- Closes a 44.4 V battery in a rescue boat, sealed to IP67, and cools its management board.
- Datum: middle of the case.
- Case rim: 252 x 184, corner radius 14. Twelve M3 screws: x ±33 and ±99 at y ±88; x ±122 at y ±34. A sponge gasket lies inside them, squeezed to 2 mm.
- Board: 160 g, hung underneath on four M3 screws from above, each with a bonded seal under its head because it lies inside the gasket, at x −43 and 49, y ±28. It loses 13 W for up to 10.4 minutes and may warm by 30 K.
- Connectors: two M20 at x 99, y 28 and −6; one M12 at x −96, y 22. A vent, M12, at x −96, y −6.
- Two padded bars, 162 long at y ±40.5, press up on it and hold the cells down.
- The battery is lifted through an opening 210 wide.
- Yearly need: 300.

A plastic lid would seal, but would trap the board's heat. I use 2 mm 5052 sheet, laser-cut and anodised.

Its size follows from the rim, 252 x 184 mm, which also passes the 210 mm opening. That makes about 240 g of aluminium. With the board it stores roughly 360 J/K. A full discharge gives 13 W x 626 s = 8.1 kJ, so both warm by about 23 K even if no heat reaches the air. A 1 mm lid would store some 250 J/K and reach 32 K, over the limit.

The lid stays flat: no ribs or bends, so the gasket, the bars' pads and the board all get a plain face. M3 holes are 3.4 mm. The connector holes are 20.25 and 12.2 mm, close to their threads, so that the sealing rings stay centred.

The model, in build123d:

```python
"""Battery lid."""

import math
from build123d import *

PANEL_HOLE = 12.2
LARGE_HOLE = 20.25
CLEAR = {3: 3.4, 4: 4.5, 5: 5.5, 8: 9}  # clearance holes
CELLS = 12
CELL_W = 148
CELL_PITCH = 18
CASE_WALL = 2
CASE_GAP = 3
CASE_H = 83
CASE_DRAFT = 3
CASE_FLANGE = 8.5
CASE_LID_T = 2
CASE_L, CASE_W = CELLS * CELL_PITCH + 2 * (CASE_GAP + CASE_WALL), CELL_W + 2 * (CASE_GAP + CASE_WALL)
BMS_X = 3
BMS_HOLES = [(a * 46, b * 28) for a in (-1, 1) for b in (-1, 1)]
CASE_SCREW_EDGE = 4
CASE_SCREW_PITCH = 66
CASE_SCREW_END = 34
LID_FITTINGS = {"plus": (99, 28, LARGE_HOLE), "minus": (99, -6, LARGE_HOLE), "charge": (-96, 22, PANEL_HOLE), "vent": (-96, -6, PANEL_HOLE)}
SIDES = PORT, STARBOARD = -1, 1


def tan(degrees):
    return math.tan(math.radians(degrees))


CASE_RIM_L, CASE_RIM_W = (round(size + 2 * (CASE_H * tan(CASE_DRAFT) + CASE_FLANGE)) for size in (CASE_L, CASE_W))
CASE_SCREWS = [(k * CASE_SCREW_PITCH, side * (CASE_RIM_W / 2 - CASE_SCREW_EDGE)) for side in SIDES for k in (-1.5, -0.5, 0.5, 1.5)]
CASE_SCREWS += [(way * (CASE_RIM_L / 2 - CASE_SCREW_EDGE), side * CASE_SCREW_END) for way in (-1, 1) for side in SIDES]


def case_outline():
    with BuildSketch() as outline:
        RectangleRounded(CASE_RIM_L, CASE_RIM_W, 14)
        with Locations(*CASE_SCREWS):
            Circle(CLEAR[3] / 2, mode=Mode.SUBTRACT)
    return outline.sketch


with BuildPart() as lid:
    extrude(case_outline(), CASE_LID_T)
    for x, y, d in LID_FITTINGS.values():
        with Locations((x, y)):
            Hole(d / 2)
    with Locations(*[(BMS_X + x, y) for x, y in BMS_HOLES]):
        Hole(CLEAR[3] / 2)

result = lid.part
```
